We need the front half of the case for a two-pole 1000 V DC breaker whose mechanism is live. Datum, in mm: middle of the rear face; x toward the line, y forward, z across.

Base: meets it at y 78, 180 × 77. Tongues 12 high and 142 long stand at z 0 (2.4 thick) and ±35.7 (1.8 thick). Spigots of 8.4 surround M4 panel screws at x ±71. Four 3.5 × 32 tapping screws at x ±76, z ±33.4 hold the cover on.
Handle: pivot x −9, y 51, z −18; skirt 28.2 wide, radius 62.5; grip 8 × 12. It swings 16.5° each way and must stop at 18.5° toward the load.
Mechanism's frame: side plates from x −48.5 to 20.5, up to y 90; over the rivet heads they reach 15.6 to each side of z −18.
Arc caps: 33 wide, x 27 to 65, top y 77.9, to be held down.
Trip button: x −56, z 18; flange 9.4 × 1.5, top at y 100.5, travel 1.8. Its 3.5 stem runs back to y 78.1, through a 5.6 spring that sits at y 89.
Face cover: 128 × 71 × 2.5, front at y 103, cut out round the handle; it keeps the button in. Two ST2.9 × 9.5 screws at x ±58, z 0.
Terminals: x ±80, z ±18, 16 mm washers fitted from the front.

Overall limit 200 × 85 × 150. Yearly need: 30,000.

The handle's opening is the weak spot, because live steel moves right behind it. I mould a hood over the skirt in one piece with the cover, so there is no joint beside the slot. Inside, its radius is 62.8 mm, 0.3 more than the skirt's. With a 2.5 mm wall it tops out at y 116.3, well under 150.

The material is compression-moulded BMC, which insulates and stands heat. It parts at the seam, with 0.5° draft.

- The slot is 50.7 × 13.4 mm, and its load end stops the grip at 18.5°.
- Grooves 12.2 mm deep take the base's tongues, so the joint overlaps instead of opening straight out.
- The rooms over the poles are 29.6 mm wide. That leaves rims that hold down the edges of the 33 mm arc caps.
- The button's well is 3.3 mm deep at the flange: 1.5 of flange and 1.8 of travel.
- Notches 18 mm wide let the terminal washers and the key through. They let a finger through too, so the live terminals must be shrouded before power goes on.

CAD program (build123d, mm):

```python
"""Main cover. Its origin lies on the rear face, like the base's."""

from build123d import *

LENGTH, WIDTH, DEPTH = 180, 77, 103  # length and width at the seam
SEAM = 78
SLAB = 92
DRAFT, GAP = 0.5, 0.2
POLE = 18
POLES = (-POLE, POLE)  # the mechanism sits over the first
COVER_POCKET = 22
BOLT_NOTCH = 18
GROOVE_W, GROOVE_DEPTH = 2.4, 4  # for a pole barrier
FIXING_X = 71
FIXING_D = 4.5
FIXINGS = [(-FIXING_X, 0), (FIXING_X, 0)]
PANEL_T = 2.5  # face cover, and the hood's wall
ROOF = 97
CHAMBER_X = 65
CHAMBER_W = 33.6
LIP_H, LIP_T, SPIGOT_D = 12, 1.8, 8.4  # the base's walls go on into the cover
FACE_L, FACE_W, FACE_Y = 128, 71, DEPTH - PANEL_T
FACE_SCREWS = [(-58, 0), (58, 0)]
SUNK_L = 9.5
COVER_SCREWS, COVER_SCREW_Y = [(x, z) for x in (-76, 76) for z in (-33.4, 33.4)], 98
BOLT_X = 80
LEVER = Vector(-9, 51)
CRADLE = Vector(15, 74)
TRIP = Vector(-44, 85)
SKIRT_R = 60
SKIRT_T = 2.5
GRIP_W = 12
HOOD_R, HOOD_W, SLOT_X = SKIRT_R + SKIRT_T + 0.3, CHAMBER_W - 4, (-24.5, 26.2)
BUTTON_X, BUTTON_D, BUTTON_TRAVEL, BUTTON_WELL, FLANGE_T = -56, 7, 1.8, 89, 1.5
CUT = Mode.SUBTRACT
KEEP = Mode.INTERSECT


def to_rear(y):
    """Plan at depth y, (X, Z), facing the rear."""
    return Plane.XZ.offset(-y)


def to_front(y):
    """Plan at depth y, (X, -Z), facing the handle."""
    return Plane((0, y, 0), x_dir=(1, 0, 0), z_dir=(0, 1, 0))


def span(x0, x1, y0, y1, mode=Mode.ADD):
    with Locations(((x0 + x1) / 2, (y0 + y1) / 2)):
        Rectangle(abs(x1 - x0), abs(y1 - y0), mode=mode)


def discs(d, *places, mode=Mode.ADD):
    with Locations(*places):
        Circle(d / 2, mode=mode)


def rounded(*corners):
    """Outline through corners (x, y, radius)."""
    with BuildSketch() as outline:
        Polygon(*[corner[:2] for corner in corners], align=None)
        for x, y, radius in corners:
            if radius:
                fillet(outline.vertices().sort_by_distance((x, y, 0))[0], radius)
    return outline.sketch


def core(plane, d, places, depth):
    """Round holes left by drafted core pins; d is their size at the plane."""
    with BuildSketch(plane) as pins:
        discs(d, *places)
    extrude(pins.sketch, depth, taper=DRAFT, mode=CUT)


def case_block(plane, depth):
    """The case's outside, drafted from the seam, with barrier grooves in the ends and half grooves at the corners."""
    x, z = LENGTH / 2, WIDTH / 2
    with BuildPart() as block:
        with BuildSketch(plane):
            Polygon((0, 0), (x - GROOVE_DEPTH, 0), (x - GROOVE_DEPTH, GROOVE_W / 2), (x, GROOVE_W / 2), (x, z - 0.6),
                    (x - 2.2, z - 0.6), (x - 2.2, z - 1.5), (x - 3.4, z - 1.5), (x - 4.4, z), (0, z), align=None)
            mirror(about=Plane.XZ)
            mirror(about=Plane.YZ)
        extrude(amount=depth, taper=DRAFT)
    return block.part


def face_plan(grow=0):
    """The face cover's outline, which goes round the handle's hood."""
    with BuildSketch() as plan:
        RectangleRounded(FACE_L + 2 * grow, FACE_W + 2 * grow, 2)
        with Locations((LEVER.X, WIDTH / 2 - 0.5)):
            RectangleRounded(86 - 2 * grow, WIDTH - 2 * grow, 2, mode=CUT)
    return plan.sketch


def lips(grow=0, mode=Mode.ADD):
    """Tongues on the three long walls and spigots round the panel screws."""
    with BuildSketch(to_front(SEAM)) as tongues:
        with GridLocations(0, 2 * POLE + CHAMBER_W + LIP_T, 1, 2):
            Rectangle(2 * (FIXING_X + grow), LIP_T + 2 * grow)
        Rectangle(2 * FIXING_X, 2 * POLE - CHAMBER_W + 2 * grow)
    with BuildSketch(to_front(SEAM)) as spigots:
        discs(SPIGOT_D + 2 * grow, *FIXINGS)
    for plan in (tongues, spigots):
        extrude(plan.sketch, LIP_H + grow, taper=DRAFT, mode=mode)


pivot, wall_x = LEVER + (0, 0, -POLE), 47.5
with BuildPart() as cover:
    add(case_block(to_front(SEAM), DEPTH - SEAM))
    with BuildPart():  # the handle's hood is one with the cover, so that no joint lies beside the slot
        half, top = HOOD_W / 2 + PANEL_T, HOOD_R + PANEL_T
        with BuildSketch(Plane(pivot, x_dir=(0, 0, 1), z_dir=(-1, 0, 0))):
            add(rounded((-half - 0.3, top - 15, 0), (half + 0.3, top - 15, 0), (half, top, 2), (-half, top, 2)))
        revolve(axis=Axis(pivot, (0, 0, 1)))
        split(bisect_by=to_front(DEPTH))
    with BuildSketch(to_front(SEAM)):  # the wall between these rooms, and their sides, hold the chute's cap down
        for x0, x1 in ((-CHAMBER_X - 1, wall_x), (wall_x + PANEL_T, CHAMBER_X - 2)):
            with Locations([((x0 + x1) / 2, z) for z in POLES]):
                RectangleRounded(x1 - x0, HOOD_W, 2)
    extrude(amount=ROOF - SEAM, taper=DRAFT, mode=CUT)
    with BuildPart(mode=CUT):  # room for the handle's skirt
        with BuildSketch(to_front(SEAM)):
            span(-CHAMBER_X + 2, wall_x - 2, POLE - HOOD_W / 2, POLE + HOOD_W / 2)
        extrude(amount=HOOD_R, taper=DRAFT)
        with Locations(pivot):
            Cylinder(HOOD_R, WIDTH, mode=KEEP)
    with BuildSketch(to_rear(LEVER.Y + top)):  # the slot's load end is the handle's stop
        with Locations((LEVER.X + sum(SLOT_X) / 2, -POLE)):
            RectangleRounded(SLOT_X[1] - SLOT_X[0], GRIP_W + 1.4, 1)
    extrude(amount=12, taper=DRAFT, mode=CUT)
    lips(GAP, CUT)
    with BuildSketch(to_front(SEAM)):  # room for the side plates
        span(TRIP.X - 7, CRADLE.X + 8, 0, POLE + CHAMBER_W / 2 + LIP_T / 2)
    extrude(amount=LIP_H + GAP, taper=DRAFT, mode=CUT)
    with BuildSketch(to_front(SEAM)):  # terminal pockets
        with GridLocations(2 * BOLT_X + 10, 2 * POLE, 2, 2):
            Rectangle(30, COVER_POCKET)
    extrude(amount=SLAB - SEAM, taper=DRAFT, mode=CUT)
    with BuildSketch(to_front(SLAB)):  # notches for the key
        with GridLocations(2 * BOLT_X + 12, 2 * POLE, 2, 2):
            SlotOverall(30, BOLT_NOTCH)
    extrude(amount=DEPTH - SLAB, taper=DRAFT, mode=CUT)
    with BuildSketch(to_front(FACE_Y)):
        add(face_plan(GAP))
    extrude(amount=PANEL_T, mode=CUT)
    with BuildSketch(to_rear(ROOF)):  # well of the trip button
        discs(BUTTON_D + 6, (BUTTON_X, POLE))
    extrude(amount=ROOF - BUTTON_WELL + 2, taper=DRAFT)
    for d, depth in ((BUTTON_D + 3, FLANGE_T + BUTTON_TRAVEL), (BUTTON_D - 0.4, FACE_Y - BUTTON_WELL)):
        core(to_rear(FACE_Y), d, [(BUTTON_X, POLE)], depth)
    core(to_rear(BUTTON_WELL), 3.8, [(BUTTON_X, POLE)], 3)
    for places, d, head in ((FIXINGS, FIXING_D + 0.4, 8.6), (COVER_SCREWS, 4.1, 7.2)):
        core(to_rear(DEPTH), head, places, DEPTH - COVER_SCREW_Y)
        core(to_front(SEAM), d, places, COVER_SCREW_Y - SEAM)
    core(to_rear(FACE_Y), 2.5, FACE_SCREWS, SUNK_L - 1)

result = cover.part
```
